- Corner piece at the back of an egg plotter: it joins two level rods to two upright ones and stands on the table.
- Datum: the table, midway between the rods, at the level rods' ends. Y points backward.
- Level rods arrive from the front at X ±10, 18.5 mm up. Upright rods: X ±29.5, axes 4.5 mm in front of the datum, lower ends 3 mm up. All are 6 mm h9 aluminium.
- It may cover 22 mm of each level rod.
- The uprights carry a pen head of 4 N, centred about 16 mm behind them, and a motor torque of 0.19 N m about Y.
- The head comes down between the uprights: stay below 30 mm there.
- Rods push in by hand and come out again.
- Two adhesive pads, 15 x 15 x 1 mm, go underneath.
- Indoor use; 100 pieces a year.

The head's weight tips the uprights backward by 4 x 16 = 64 N mm, and the motor's torque puts 190 / 59 = 3.2 N up and down on them. Push-fit sockets can carry that, so all four are slit bores reamed to 5.93 mm. The level ones are 19 mm deep and the upright ones 17.

The level sockets are slit from above and the upright ones from the front. A leg 19.5 mm long joins the bosses and ends in toes 60 mm over all, and a 4 mm wall at the back ties the level sleeves together. The highest point between the uprights is 25.3 mm, which leaves the head room to come down.

The foot is printed in PETG on its back. The upright bosses are round, so they get flats behind, level with the rest, to lie on the printer's bed. These sockets lie flat in this position; the reamer then trues all four.

The model, in build123d:

```python
"""Tower foot. Origin on the floor, in the mouths of the level sockets; the cross rods come from -Y."""

from math import radians, sin
from build123d import *

ROD_PITCH = 20
CROSS_ROD = 165
CROSS_Z = 18.5
ROD_BORE = 5.93  # reamed; a slit socket springs open by 0.03 to 0.07 on the drawn rod (h9), and pulls off again by hand
RELIEF_D, RELIEF_L = 6.4, 4  # a socket's stiff, closed end stands clear of the rod
SLEEVE_D = 13.5
SOCKET_DEPTH = 19
SLIT = 0.8
LEAD_IN = 0.5
TOE_OUT, TOE_IN, TOE_H = 30, 15, 4.2
PAD_T = 1
TOE = [(TOE_IN, TOE_H), (TOE_IN, PAD_T), (TOE_OUT, PAD_T), (TOE_OUT, TOE_H)]
HIGH_LEG = [(0, 10), (2, 10), (7, 6.5), *TOE, (15.5, 14.5), (0, 16.5)]
CROSS_ROD_Y = -77
TOWER_Y = CROSS_ROD_Y + CROSS_ROD - SOCKET_DEPTH
TOWER_LEG_Y, TOWER_WALL = 2, 4
UPRIGHT_X, UPRIGHT_Y, UPRIGHT_Z = 29.5, 83.5, 3
UPRIGHT_BOSS_D, UPRIGHT_SOCKET_H = 14, 20
XYZ_MIN = (Align.CENTER, Align.CENTER, Align.MIN)
SIDES = (-1, 1)
DOWN = (0, 0, -1)


def both_sides(half):
    """A closed outline from its right half."""
    return half + [(-u, v) for u, v in reversed(half) if u]


def turned(profile):
    """A solid of revolution about Z, from points (radius, z)."""
    with BuildPart() as solid:
        with BuildSketch(Plane.XZ):
            Polygon(*profile, align=None)
        revolve(axis=Axis.Z)
    return solid.part


def rod_socket(mouth, into, depth, slit):
    """The cutter for a blind socket that springs on its rod, with its slit toward that side."""
    r, grip = ROD_BORE / 2, depth - RELIEF_L
    with BuildPart() as cutter:
        add(turned([(0, 0), (r + LEAD_IN, 0), (r, LEAD_IN), (r, grip), (RELIEF_D / 2, grip + LEAD_IN), (RELIEF_D / 2, depth), (0, depth)]))
        Box(SLEEVE_D, SLIT, depth - RELIEF_L / 2, align=(Align.MIN, Align.CENTER, Align.MIN))
    return Plane(mouth, x_dir=slit, z_dir=into) * cutter.part


def sleeve_pair(height):
    with BuildSketch() as face:
        with Locations((0, height)), GridLocations(ROD_PITCH, 0, 2, 1):
            Circle(SLEEVE_D / 2)
    return face.sketch


upright = UPRIGHT_Y - TOWER_Y
back = upright + UPRIGHT_BOSS_D / 2
with BuildPart() as foot:
    with BuildSketch(Plane.XZ):
        add(sleeve_pair(CROSS_Z))
    extrude(amount=-back)
    with BuildSketch(Plane.XZ.offset(-TOWER_LEG_Y)):
        Polygon(*both_sides(HIGH_LEG), align=None)
    extrude(amount=TOWER_LEG_Y - back)
    with BuildSketch(Plane.XZ.offset(-back)):
        with Locations((0, CROSS_Z)):
            Rectangle(ROD_PITCH, SLEEVE_D)
    extrude(amount=TOWER_WALL)
    with Locations((0, upright, PAD_T)), GridLocations(2 * UPRIGHT_X, 0, 2, 1):
        Cylinder(UPRIGHT_BOSS_D / 2, UPRIGHT_SOCKET_H - PAD_T, align=XYZ_MIN)
    with BuildSketch(Plane.XY.offset(PAD_T)):  # flats at the back, to print on
        with Locations((0, upright)), GridLocations(2 * UPRIGHT_X, 0, 2, 1):
            RegularPolygon(UPRIGHT_BOSS_D / 2, 8, major_radius=False, rotation=22.5)
        split(bisect_by=Plane.XZ.offset(-upright - UPRIGHT_BOSS_D / 2 * sin(radians(45))), keep=Keep.BOTTOM)
    extrude(amount=UPRIGHT_SOCKET_H - PAD_T)
    for side in SIDES:
        add(rod_socket((side * ROD_PITCH / 2, 0, CROSS_Z), (0, 1, 0), SOCKET_DEPTH, (0, 0, 1)), mode=Mode.SUBTRACT)
        add(rod_socket((side * UPRIGHT_X, upright, UPRIGHT_SOCKET_H), DOWN, UPRIGHT_SOCKET_H - UPRIGHT_Z, (0, -1, 0)), mode=Mode.SUBTRACT)

result = foot.part
```
